Between the base and the cabinet of a laboratory vehicle runs a dark recessed band. This piece is one half of it, with two in each vehicle and 240 a year.

Datum: the vehicle's middle, on the base's top plate. x runs forward, z up.

- M4 threads in the plate at (-110, -281), (152, -281) and (±421, -150).
- The cabinet is 880 × 600 mm outside, of 2 mm sheet, with 92 mm corner chamfers. Its lower edge is at z = 55. It is lowered over the band at the side and corners.
- The end panels' inner faces are at x = ±438. Each is held from outside by M4 screws at y = -186, z = 102 and 116.
- Doors of 35 N hook over the band's upper edge at z = 79.
- Corner posts leave room out from y = -293.
- The other half meets this one at y = 0.

The band is one strip of 2 mm DC01, laser-cut, folded at four corners and powder coated. It follows the cabinet's chamfered outline. As an open half it can be brought in from the side, round posts that already stand.

Its long face lies at y = -297.2, which leaves 0.8 mm to the cabinet's inner face, so the cabinet slides down without scraping. The ends lie against the end panels, because those are screwed to it. At 79 mm high, the band rises 24 mm behind the cabinet's edge and closes the joint to view.

Four short flanges, 44 mm long, turn inward at the foot, one over each thread in the plate. Separate flanges between reliefs fold without meeting at the corners. Two ears, 22 mm wide, rise to z = 127. Each has two 5.4 mm holes for M4 clinch nuts, since 2 mm sheet is too thin for a lasting thread.

The model, in CadQuery:

```python
"""Waist band."""

import math
import cadquery as cq

LENGTH, WIDTH, CORNER = 880, 600, 92  # the cabinet in plan, with four chamfered corners
BASE_INSET = 4  # the base covers lie this far inside the cabinet
BASE_TOP = 393
CABINET_Z = 448
SHELL_T = 2
BAND_LAP = 24  # the waist band rises so far behind doors and panels
PANEL_SCREW_Y, PANEL_SCREW_Z, BAND_EAR = 186, (495, 509), 22  # the end panels are screwed to ears on the band
CLEARANCE = {3: 3.4, 4: 4.5, 5: 5.5, 6: 6.6, 8: 9}
CLINCH_HOLE = 5.4  # for a self-clinching nut M4


def flange(body, point, inward, length, reach, t):
    """Folds a flange off a wall's lower edge, between two reliefs. The point lies on the edge's outer side."""
    section = cq.Plane(origin=point, xDir=inward, normal=(inward[1], -inward[0], 0))
    relief = (
        cq.Workplane(section)
        .center(t / 2, 1.5 * t)
        .rect(3 * t, 3 * t)
        .extrude(length / 2 + t, both=True)
    )
    fold = (
        cq.Workplane(section)
        .moveTo(reach, 0)
        .lineTo(2 * t, 0)
        .tangentArcPoint((0, 2 * t), relative=False)
        .lineTo(0, 3 * t)
        .lineTo(t, 3 * t)
        .lineTo(t, 2 * t)
        .tangentArcPoint((2 * t, t), relative=False)
        .lineTo(reach, t)
        .close()
        .extrude(length / 2, both=True)
    )
    return body.cut(relief).union(fold)


def octagon(inset):
    """Half length, half width and corner of the plan, drawn in by so much."""
    return LENGTH / 2 - inset, WIDTH / 2 - inset, round(CORNER - inset * (2 - math.sqrt(2)), 1)


BASE_A, BASE_B, BASE_C = octagon(BASE_INSET)
BAND_INSET = SHELL_T + 0.8
BAND_SCREWS = [(x, 15 - BASE_B) for x in (-110, 152)] + [(side * (BASE_A - 15), -150) for side in (-1, 1)]
BAND_NUTS = [(-PANEL_SCREW_Y, z - BASE_TOP) for z in PANEL_SCREW_Z]


def make_waist_band():
    """Its ends lie against the end panels; elsewhere the cabinet slides over it."""
    a, b, c = octagon(BAND_INSET)
    end = LENGTH / 2 - SHELL_T
    corner = a + b - c - end

    def block(inset, radius):
        """The space within the band's outline, drawn in by so much."""
        k = inset * math.tan(math.pi / 8)
        x, y = end - inset, b - inset
        return (
            cq.Workplane("XY")
            .polyline([
                (-x, -0.5), (-x, k - corner), (c - a + k, -y),
                (a - c - k, -y), (x, k - corner), (x, -0.5),
            ])
            .close()
            .extrude(CABINET_Z + BAND_LAP - BASE_TOP)
            .edges("|Z and (not >Y)")
            .fillet(radius)
        )

    band = block(0, 2 * SHELL_T).cut(block(SHELL_T, SHELL_T))

    # A short flange for each screw, off the nearest wall.
    for x, y in BAND_SCREWS:
        if end - abs(x) < b - abs(y):
            point, inward = (math.copysign(end, x), y, 0), (-math.copysign(1, x), 0, 0)
        else:
            point, inward = (x, math.copysign(b, y), 0), (0, -math.copysign(1, y), 0)
        band = flange(band, point, inward, 44, 26, SHELL_T)
    band = band.cut(
        cq.Workplane("XY").pushPoints(BAND_SCREWS).circle(CLEARANCE[4] / 2).extrude(SHELL_T)
    )

    ears = (
        cq.Workplane("XY")
        .pushPoints([(side * (end - SHELL_T / 2), -PANEL_SCREW_Y) for side in (-1, 1)])
        .rect(SHELL_T, BAND_EAR)
        .extrude(PANEL_SCREW_Z[1] + BAND_EAR / 2 - BASE_TOP)
    )
    nut_holes = cq.Workplane("YZ").pushPoints(BAND_NUTS).circle(CLINCH_HOLE / 2).extrude(LENGTH / 2, both=True)
    return band.union(ears).cut(nut_holes)


result = make_waist_band()
```
